On the inside of an outdoor cabinet's door, a soft foam strip 808 mm long, 16 mm wide and 10 mm thick seals the top edge, and something must stop it from creeping upward when it is squeezed. With the strip's upper edge and the door's inside face as datums, the shut door leaves 7 mm between its face and the cabinet's rim; the cabinet's roof lies 3 mm below the strip's upper edge, so the foam overhangs it. The foam pushes with about 10 kPa, the bend of the door's own top flange begins 17 mm above the strip, and 2,000 doors a year each need one.

The foam's sideways push is small: 0.01 N/mm2 on 7 x 808 mm is 57 N over the whole length. An angle of 1.5 mm mild steel is ample, laser cut, folded once, welded to the door and coated with it.

Its wall stands 7 mm high, directly against the strip's upper edge. That covers the foam's full thickness when the door is shut. A taller wall would pass the plane of the rim; this one ends there, 3 mm above the roof. The other leg lies flat on the door and points upward, away from the foam. It is 13 mm wide, enough for the welds, and stops 4 mm before the bend of the door's flange. The angle is as long as the strip, 808 mm, so no part of the top seal is left without backing.

The model, in FreeCAD:

```python
"""Gasket retainer."""

import math

import FreeCAD as App
import Part
from FreeCAD import Vector

THIN = 1.5
DOOR_Y = -7  # inside face, shut
GASKET_W = 16
GASKET_X = 396
RETAINER_LEG, RETAINER_H = 13, -DOOR_Y  # the wall ends in the plane of the cabinet's rim


def folded(x, leg, height, t):
    """Section of a folded sheet, an L across X: its outer faces lie on y = 0 and z = 0."""
    r = 2 * t  # outside the bend; t inside it
    outer_mid = r - r * math.sqrt(0.5)
    inner_mid = r - t * math.sqrt(0.5)
    outer = Part.Arc(Vector(x, 0, r), Vector(x, outer_mid, outer_mid), Vector(x, r, 0))
    inner = Part.Arc(Vector(x, r, t), Vector(x, inner_mid, inner_mid), Vector(x, t, r))
    edges = [
        Part.LineSegment(Vector(x, 0, height), Vector(x, 0, r)).toShape(),
        outer.toShape(),
        Part.LineSegment(Vector(x, r, 0), Vector(x, leg, 0)).toShape(),
        Part.LineSegment(Vector(x, leg, 0), Vector(x, leg, t)).toShape(),
        Part.LineSegment(Vector(x, leg, t), Vector(x, r, t)).toShape(),
        inner.toShape(),
        Part.LineSegment(Vector(x, t, r), Vector(x, t, height)).toShape(),
        Part.LineSegment(Vector(x, t, height), Vector(x, 0, height)).toShape(),
    ]
    return Part.Face(Part.Wire(edges))


half_length = GASKET_X + GASKET_W / 2
retainer = folded(-half_length, RETAINER_LEG, RETAINER_H, THIN).extrude(Vector(2 * half_length, 0, 0))

result = retainer
Part.show(result)
```
